A gear drive is mounted on the side plate of an outdoor robot arm by a thin flange, 7.9 mm thick, with only two M8 screws. Design a backing piece that spreads their clamping force over the flange.

Datum: the middle of the drive's case. The case is 85 x 42 mm and sticks out 68 mm behind the flange; the piece has to slide on over it from the free end. The screws lie on the short axis, at ±32 mm. The flange is a cross: it reaches 51.5 mm along the long axis, where it is 42 mm wide, and 41 mm along the short one, where it is 22 mm wide. The side plate behind it is tapped right through, 9.5 mm deep.

In the middle of one short side of the case a cable leaves through an 11 mm rubber grommet, 2.5 mm proud, fitted beforehand. The drive turns with up to 35 N m. 120 a year.

Two screws alone would press on two small spots of the flange. A closed ring round the case joins them and bears on the flange's long ends as well.

The ring is 122 x 88 mm with corners of 41 mm radius, so it covers the flange on every side. Its window leaves 0.25 mm round the case, enough to slide on. On one short side the window has a notch, 12 mm wide and nearly 9 mm deep, which passes over the grommet. About 9.5 mm of metal remains outside it, so the ring stays closed.

It is 7.94 mm thick, in 6061. With the flange that makes 15.9 mm, and a standard M8 x 25 screw then reaches 9.1 mm into the 9.5 mm thread without coming out behind. The 35 N m puts about 550 N across each screw.

The shape is flat, with two plain 9 mm holes, so laser cutting finishes it before tumbling and anodising.

The part in CadQuery (millimetres):

```python
"""Collar. The origin is on the drive's output axis; the middle of the case is at x = -21.5, and x runs along its long axis."""

import cadquery as cq

CLEAR = {3: 3.4, 4: 4.5, 5: 5.5, 6: 6.6, 8: 9.0}  # ISO 273 medium
SIDES = (-1, 1)  # left, right
COLLAR, COLLAR_SCREW_Y = (122, 88), 32
CASE_X, CASE_WIDTH, CASE_MIDDLE = (-64, 21), 42, -21.5
MID_PLATE = 7.94


def panel(x, y, radius):
    """A rounded plate between two pairs of limits."""
    return (
        cq.Workplane("XY")
        .center((x[0] + x[1]) / 2, (y[0] + y[1]) / 2)
        .rect(x[1] - x[0], y[1] - y[0])
        .extrude(MID_PLATE)
        .edges("|Z")
        .fillet(radius)
    )


def both(size):
    return -size / 2, size / 2


COLLAR_SCREWS = [(CASE_MIDDLE, side * COLLAR_SCREW_Y) for side in SIDES]


def case_window(play):
    return panel((CASE_X[0] - play, CASE_X[1] + play), both(CASE_WIDTH + 2 * play), 1.5)


collar = (
    cq.Workplane("XY", origin=(CASE_MIDDLE, 0, 0))
    .rect(*COLLAR)
    .extrude(MID_PLATE)
    .edges("|Z")
    .fillet(COLLAR[1] / 2 - 3)
    .cut(case_window(0.25))
    .cut(panel((0, CASE_X[1] + 9), both(12), 2))  # it passes over the drive's lead and grommet
    .faces(">Z")
    .workplane(origin=(0, 0, 0))
    .pushPoints(COLLAR_SCREWS)
    .hole(CLEAR[8])
)

result = collar
```
